Each end cover of an air hoist is held by one central M16 x 50 cap screw. The screw threads into a steel shaft behind the cover. The cover is aluminium, 20 mm thick at that place, with a 17.5 mm hole. Something must spread the screw's force over it.

- At one of the two ends, air pushes the cover outward with 33.5 kN, and tightening adds to this.
- The screw head is 24 mm across.
- At least 20 mm of the screw must enter the shaft.
- A steel plate on the cover's face has its edge 32 mm from the screw's axis.
- The hoist is used indoors, and its covers come off for seal changes.
- Two per hoist make 24 a year.

Under the screw head alone, 33.5 kN would press on about 210 mm² of aluminium, or 158 MPa before tightening is counted. A thick steel ring brings that down.

The ring is 50 mm across with a 17.5 mm hole. Less its 1 mm chamfers it bears on about 1500 mm², which is 22 MPa. Its rim stays 7 mm clear of the neighbouring plate.

It is 8 mm thick, so that it spreads the force without dishing. The 50 mm screw then passes 8 + 20 mm and keeps 22 mm in the shaft.

It is turned from 11SMnPb30 bar, which cuts cleanly but is soft. Outside the chamfer of the hole, the screw head bears on only about 150 mm², and this steel takes about 490 MPa there, or 75 kN. A 12.9 screw at its full torque pulls about 139 kN, and its head would sink in. So the screw must be tightened to 130 N m and no more. That gives about 50 kN, which is above the air's 33.5 kN, and 325 MPa under the head. The cover is much stiffer than the screw, so the air adds only about a quarter of its force there, which makes 380 MPa. The chamfers keep its edges from marking the cover, and both faces are alike, so it can't go in the wrong way round.

The part in build123d (millimetres):

```python
"""Cover washer."""

from build123d import *

CLEAR = {3: 3.4, 4: 4.5, 5: 5.5, 6: 6.6, 8: 9, 10: 11, 12: 13.5, 16: 17.5, 20: 22}
LEAD_IN = 0.5
PIN_CAP = (50, 8)


def outline(*corners):
    """A sketch through corners (x, y) or (x, y, radius)."""
    with BuildSketch(mode=Mode.PRIVATE) as sketch:
        Polygon(*[corner[:2] for corner in corners], align=None)
        for x, y, *radius in corners:
            if radius:
                fillet(sketch.vertices().sort_by_distance((x, y, 0))[0], *radius)
    return sketch.sketch


def half_section(*corners, edge=LEAD_IN):
    """The sketch of a turned piece from (diameter, z), up the outside and down the inside; square edges get a lead-in."""
    points, broken = [Vector(d / 2, z) for d, z in corners], []
    for before, here, after in zip([points[-1], *points], points, [*points[1:], points[0]]):
        back, on = (before - here).normalized(), (after - here).normalized()
        broken += [here + back * edge, here + on * edge] if edge and here.X and on.cross(back).Z > 0.99 else [here]
    return Plane.XZ * outline(*[(p.X, p.Y) for p in broken])


def stepped(start, outside, inside=0, edge=LEAD_IN):
    """A half section from lists of (diameter, z where it ends), both rising from start; a plain bore is its diameter."""
    def corners(steps):
        return [(d, z) for (d, end), begin in zip(steps, [start, *[z for _, z in steps]]) for z in (begin, end)]
    bores = inside if isinstance(inside, list) else [(inside, outside[-1][1])]
    return half_section(*corners(outside), *reversed(corners(bores)), edge=edge)


def sleeve(bore, d, length, edge=LEAD_IN):
    with BuildPart() as ring:
        revolve(stepped(0, [(d, length)], bore, edge))
    return ring.part


result = sleeve(CLEAR[16], *PIN_CAP, 1)
```
